We need 40,000 a year of the fixed core of a drone motor, which carries the wound stator outside and the shaft's bearings inside. Heights count from the arm's top face, on the shaft's axis: the arm is 7 mm thick and takes four M3 × 12 screws with 0.5 mm washers from below, on a 19 mm circle; two bearings, 5 × 11 × 5, lie at 1 to 6 and 17 to 22 mm; the stator, bonded on, has a 14 mm bore and lies at 7 to 22, with its windings from 5.4 mm up and its leads leaving sideways at 2.4 mm in a sleeve 7.8 mm wide. The propeller pulls the shaft up with 24 N through the lower bearing and turns the stator with up to 0.45 N m, in dusty outdoor air.

Both bearings and the stator must share one axis, so this is a turned part, with the foot's outline and screw holes milled afterwards. 7075-T6 gives strong threads and holds thin walls.

The bearing seats are 10.985 mm for a light press. Between them the bore drops to 9.4 mm, which leaves a shoulder above the lower bearing to take the 24 N of thrust, and one below the upper bearing. The tube outside is 13.96 mm, so that glue fits under the stator, and a 15.6 mm collar sets the stator's height at 7 mm.

The screws reach 12 − 7 − 0.5 = 4.5 mm into the foot, so it is 5 mm high and still passes under the windings. Only the four screws need metal out there: each has a lobe of 3 mm radius, and the leads leave between two of them. At full torque each screw takes 0.45 / 0.0095 / 4 = 12 N sideways.

The part in FreeCAD (millimetres):

```python
"""Motor base."""

import math
import FreeCAD as App
import Part
from FreeCAD import Vector

MOTOR_PCD, FOOT_H, FOOT_LOBE_R, FOOT_CORE_R = 19, 5, 3, 8
TUBE_D, TUBE_SHOULDER_D, TUBE_BORE = 14, 15.6, 9.4
BEARING_D = 11
BEARING_W = 5
STATOR_H = 15
STATOR_Z = 7
STATOR_TOP = STATOR_Z + STATOR_H
BEARING_SEAT = BEARING_D - 0.015  # N7
BEARING_ZS = (1, STATOR_TOP - BEARING_W)
BOND = 0.04  # glue line, on the diameter
FOOT_FILLET = 2.5


def polar(r, angle):
    return Vector(r * math.cos(math.radians(angle)), r * math.sin(math.radians(angle)), 0)


def lathe(points):
    """A half section (radius, height) revolved about Z."""
    corners = [Vector(r, 0, z) for r, z in points]
    face = Part.Face(Part.makePolygon(corners + corners[:1]))
    return face.revolve(Vector(0, 0, 0), Vector(0, 0, 1), 360)


def foot_outline():
    """The round core with a lobe at each motor hole, filleted where they meet."""
    lobe_r = MOTOR_PCD / 2
    core_reach = FOOT_CORE_R + FOOT_FILLET
    lobe_reach = FOOT_LOBE_R + FOOT_FILLET
    # angle at the origin between a lobe's centre and its fillets' centres
    spread = math.degrees(math.acos((core_reach**2 + lobe_r**2 - lobe_reach**2) / (2 * core_reach * lobe_r)))

    def fillet(angle, side):
        """Points on the core, mid-fillet and on the lobe."""
        lobe = polar(lobe_r, angle)
        centre = polar(core_reach, angle + side * spread)
        on_core = polar(FOOT_CORE_R, angle + side * spread)
        on_lobe = lobe + (centre - lobe) * (FOOT_LOBE_R / lobe_reach)
        inward = (on_core - centre) + (on_lobe - centre)
        middle = centre + inward * (FOOT_FILLET / inward.Length)
        return on_core, middle, on_lobe

    edges = []
    for k in range(4):
        angle = 45 + 90 * k
        core_1, middle_1, lobe_1 = fillet(angle, -1)
        core_2, middle_2, lobe_2 = fillet(angle, 1)
        next_core = fillet(angle + 90, -1)[0]
        edges += [
            Part.Arc(core_1, middle_1, lobe_1).toShape(),
            Part.Arc(lobe_1, polar(lobe_r + FOOT_LOBE_R, angle), lobe_2).toShape(),
            Part.Arc(lobe_2, middle_2, core_2).toShape(),
            Part.Arc(core_2, polar(FOOT_CORE_R, angle + 45), next_core).toShape(),
        ]
    return Part.Face(Part.Wire(edges))


MOTOR_HOLES = [polar(MOTOR_PCD / 2, 45 + 90 * k) for k in range(4)]

tube, seat, bore = (TUBE_D - BOND) / 2, BEARING_SEAT / 2, TUBE_BORE / 2
base = foot_outline().extrude(Vector(0, 0, FOOT_H))
base = base.fuse(lathe([(0, FOOT_H), (TUBE_SHOULDER_D / 2, FOOT_H), (TUBE_SHOULDER_D / 2, STATOR_Z), (tube, STATOR_Z), (tube, STATOR_TOP - 0.4), (tube - 0.4, STATOR_TOP), (0, STATOR_TOP)])).removeSplitter()
low, high = BEARING_ZS[0] + BEARING_W, BEARING_ZS[1]
base = base.cut(lathe([(0, 0), (seat + 0.3, 0), (seat, 0.3), (seat, low), (bore, low), (bore, high), (seat, high), (seat, STATOR_TOP - 0.3), (seat + 0.3, STATOR_TOP), (0, STATOR_TOP)]))
for hole in MOTOR_HOLES:
    base = base.cut(Part.makeCylinder(1.5, FOOT_H, hole))  # M3 on the 19 mm circle

result = base.removeSplitter()
Part.show(result)
```
